- Job: hold the deck of a small indoor rover above its bottom plate, at the corners and near the ends.
- The two plates are 125 mm apart, face to face. Each is 4.76 mm thick and has two 5.5 mm holes, 20 mm apart, for M5 × 16 screws from outside.
- Datum: midway between those two holes. A swinging arm passes 11.5 mm away on the inboard side and the plates end 11 mm away on the other. Across, along the line of the holes, there is 24 mm each way.
- Two of the posts also carry a switch panel on their outward face: M4 fixings on the line of one plate screw, 96 and 116 mm above the bottom plate. Other kit may be added later at heights not yet known.
- Load: at worst the whole payload, 1,180 N, straight down.
- Dry indoor use. 240 a year.

Fixings at heights not yet known call for a slot along the post, so it is cut from standard 20 × 40 mm T-slot profile in 6063. The profile is 20 mm deep where 22.5 mm is free, and its two screw cores already stand 20 mm apart, on the plates' hole pattern. A solid bar would need every side hole drilled in advance.

Each piece is sawn, then both ends are faced to 125 mm, since this length sets the deck parallel to the bottom plate. The 4.2 mm cores are tapped M5, 14 mm deep at both ends. A 16 mm screw through a 4.76 mm plate reaches 11.2 mm into that thread and does not bottom.

The section has about 320 mm² of metal, so 1,180 N gives under 4 MPa. Six 6 mm slots, two on each long face and one on each narrow face, take the M4 nuts.

The model, in build123d:

```python
"""Post."""

from build123d import *

POST_L = 125
SLOT_PITCH, SLOT_W, SLOT_LIP, SLOT_INSIDE, SLOT_DEPTH, POST_CORE = 20, 6, 2, 12, 6, 4.2  # 20 series T-slot profile
BOX_THREAD = 14
SIDES = (-1, 1)


def post_section():
    """20 x 40 T-slot profile: six slots, two screw cores and a void between them."""
    face, mouth, inside = SLOT_PITCH / 2, SLOT_W / 2, SLOT_INSIDE / 2
    lip, floor = face - SLOT_LIP, face - SLOT_DEPTH
    slot = [(face, mouth), (lip, mouth), (lip, inside), (lip - 1, inside), (floor, floor - 1)]
    void = [(floor - 1, face - floor), (lip - 1.5, 2.5), (lip, 2.5)]
    with BuildSketch() as section:
        RectangleRounded(SLOT_PITCH, 2 * SLOT_PITCH, 1)
        with Locations(*[Pos(0, j * face) * Rot(0, 0, a) for j in SIDES for a in (0, 90 * j, 180)]):
            Polygon(*slot, *[(u, -v) for u, v in slot[::-1]], align=None, mode=Mode.SUBTRACT)
        side = [(u, -v) for u, v in void] + void[::-1]
        Polygon(*side, *[(-u, -v) for u, v in side], align=None, mode=Mode.SUBTRACT)
        with GridLocations(0, SLOT_PITCH, 1, 2):
            Circle(POST_CORE / 2, mode=Mode.SUBTRACT)
    return section.sketch


with BuildPart() as post:
    extrude(post_section(), amount=POST_L)
    with Locations(*[(0, j * SLOT_PITCH / 2, z) for j in SIDES for z in (BOX_THREAD / 2, POST_L - BOX_THREAD / 2)]):
        Cylinder(5 / 2, BOX_THREAD, mode=Mode.SUBTRACT)

result = post.part
```
